We need the left side member of a two-wheeled spreader's frame, 20,000 a year. Measure from the axle's centre at mid-machine: x left, y rear, z up.

- The axle's snap-in bush needs a 24 mm hole on the axle line, in a flat panel 3 mm thick with its outer face at x = 190.5.
- The hopper's shoulder rests at z = 326.5 above x = 178, with vertical M6 bolts at y = -72 and 88.
- A cross tube butts on the inside at y = 183, z = 254. Another lies across the front, 119 mm from the axle on a line rising 50 degrees to the rear.
- A spinner of 118 mm radius turns about the z axis at z = 147.
- The open front end takes a plug for a 22 mm bore.

The hopper puts 200 N on this side; leaning on the handle while parked brings 51 Nm in at the stand's lug, 153 mm up the leg. It lives outdoors with salt and fertiliser.

One bent tube can reach all these points and stay outside the spinner. I take 25 × 1.5 mm S235: its 22 mm bore suits the plug, and its top at 326.5 carries the shoulder directly.

From the axle the leg rises at 50 degrees, turns through one bend of 70 mm radius, and runs forward level under the hopper. The bolts' middle lies at y = 8 and the bend reaches back to 183, so 200 N gives 35 Nm there. On a 614 mm³ section that is 57 MPa; the 51 Nm from the stand gives 83 MPa.

The foot is pressed flat to the outside over 46 mm. Two walls make the 3 mm panel, and its face stays level with the tube's side. The flat is 38 mm wide, leaving 7 mm beside the bush hole.

A 3 mm hole just above the flat drains the tube. It is powder coated after welding, with the bush's seat masked.

The model, in FreeCAD:

```python
"""Left side tube."""

from math import atan2, cos, pi, radians, sin, tan
import FreeCAD as App
import Part
from FreeCAD import Vector


def polar(r, angle, x=0):
    """A point in the side view: r from the axle, at an angle from the rear toward the top."""
    return Vector(x, r * cos(radians(angle)), r * sin(radians(angle)))


M6_HOLE = 6.6
TUBE = 25
TUBE_WALL = 1.5
RUN_OUT = 1.2  # diameters from a pressed flat to the round tube
SIDE_X, BED_Z, BED_FRONT, SIDE_R = 178, 314, -112, 70
LEG_ANGLE, LEG_TIP, LEG_FLAT = 50, 19, 46
KNEE = polar(BED_Z / sin(radians(LEG_ANGLE)), LEG_ANGLE, SIDE_X)
VENT_D, DRAIN_AT = 3, 40  # the drain hole's diameter, and its distance up the leg from the axle
HOPPER_BOLTS = (-72, 88)
BUSH_D = 24

ROUND_FROM = LEG_FLAT + RUN_OUT * TUBE


def run_out_edges(inset):
    """The edges of the pressed slot and, one for one, those of the round tube's circle."""
    width, aside = pi * (TUBE - TUBE_WALL) / 2 + TUBE_WALL, TUBE / 2 - TUBE_WALL
    r = max(TUBE_WALL - inset, 0.05)
    h = width / 2 - inset - r

    def at(x, y):
        return Vector(aside + x, y, LEG_FLAT)

    def around(angle):
        radius = TUBE / 2 - inset
        return Vector(radius * cos(angle), radius * sin(angle), ROUND_FROM)

    slot = [
        Part.LineSegment(at(r, 0), at(r, h)).toShape(),
        Part.Arc(at(r, h), at(0, h + r), at(-r, h)).toShape(),
        Part.LineSegment(at(-r, h), at(-r, -h)).toShape(),
        Part.Arc(at(-r, -h), at(0, -h - r), at(r, -h)).toShape(),
        Part.LineSegment(at(r, -h), at(r, 0)).toShape(),
    ]
    corner = atan2(h, r)
    angles = [0, corner, pi - corner, pi + corner, 2 * pi - corner, 2 * pi]
    circle = [
        Part.Arc(around(a), around((a + b) / 2), around(b)).toShape()
        for a, b in zip(angles, angles[1:])
    ]
    return slot, circle


def pressed_end():
    """A tube's end pressed shut along X, its tip at the origin, round again up Z."""
    slot, circle = run_out_edges(0)
    slot_bore, circle_bore = run_out_edges(TUBE_WALL)
    flat_face, round_face = [
        Part.Face(Part.Wire(outer)).cut(Part.Face(Part.Wire(inner))).Faces[0]
        for outer, inner in ((slot, slot_bore), (circle, circle_bore))
    ]
    sides = [
        Part.makeRuledSurface(a, b)
        for a, b in zip(slot + slot_bore, circle + circle_bore)
    ]
    shell = Part.makeShell(sides + [flat_face, round_face])
    shell.sewShape()
    run_out = Part.makeSolid(shell)
    flat = flat_face.extrude(Vector(0, 0, -LEG_FLAT))
    return flat, run_out


# the leg's placement is at the tip below the axle, with its Z up the leg
leg = App.Placement(
    polar(-LEG_TIP, LEG_ANGLE, SIDE_X), App.Rotation(Vector(1, 0, 0), LEG_ANGLE - 90)
)
flat, run_out = pressed_end()
flat.Placement = leg
run_out.Placement = leg

# the round tube, from the pressed end round the knee to the front end
start = polar(ROUND_FROM - LEG_TIP, LEG_ANGLE, SIDE_X)
tangent = SIDE_R * tan(radians(180 - LEG_ANGLE) / 2)
bend = KNEE - polar(tangent, LEG_ANGLE)
bend_end = KNEE - Vector(0, tangent, 0)
center = bend_end - Vector(0, 0, SIDE_R)
bend_middle = center + (KNEE - center).normalize() * SIDE_R
path = Part.Wire([
    Part.LineSegment(start, bend).toShape(),
    Part.Arc(bend, bend_middle, bend_end).toShape(),
    Part.LineSegment(bend_end, Vector(SIDE_X, BED_FRONT, BED_Z)).toShape(),
])


def sweep(radius):
    """A solid round bar along the path."""
    profile = Part.makeCircle(radius, Vector(0, 0, ROUND_FROM))
    profile.Placement = leg
    return path.makePipeShell([Part.Wire(profile)], True, False, 1)


tube = sweep(TUBE / 2).cut(sweep(TUBE / 2 - TUBE_WALL))
tube = tube.fuse(run_out).fuse(flat).removeSplitter()

bush = Part.makeCylinder(BUSH_D / 2, 2 * TUBE, Vector(SIDE_X - TUBE, 0, 0), Vector(1, 0, 0))
drain = Part.makeCylinder(
    VENT_D / 2,
    4 * TUBE_WALL,
    polar(DRAIN_AT, LEG_ANGLE, SIDE_X + TUBE / 2 - 2 * TUBE_WALL),
    Vector(1, 0, 0),
)
bolts = [
    Part.makeCylinder(M6_HOLE / 2, 2 * TUBE, Vector(SIDE_X, y, BED_Z - TUBE))
    for y in HOPPER_BOLTS
]

result = tube.cut(bush).cut(drain)
for bolt in bolts:
    result = result.cut(bolt)
Part.show(result)
```
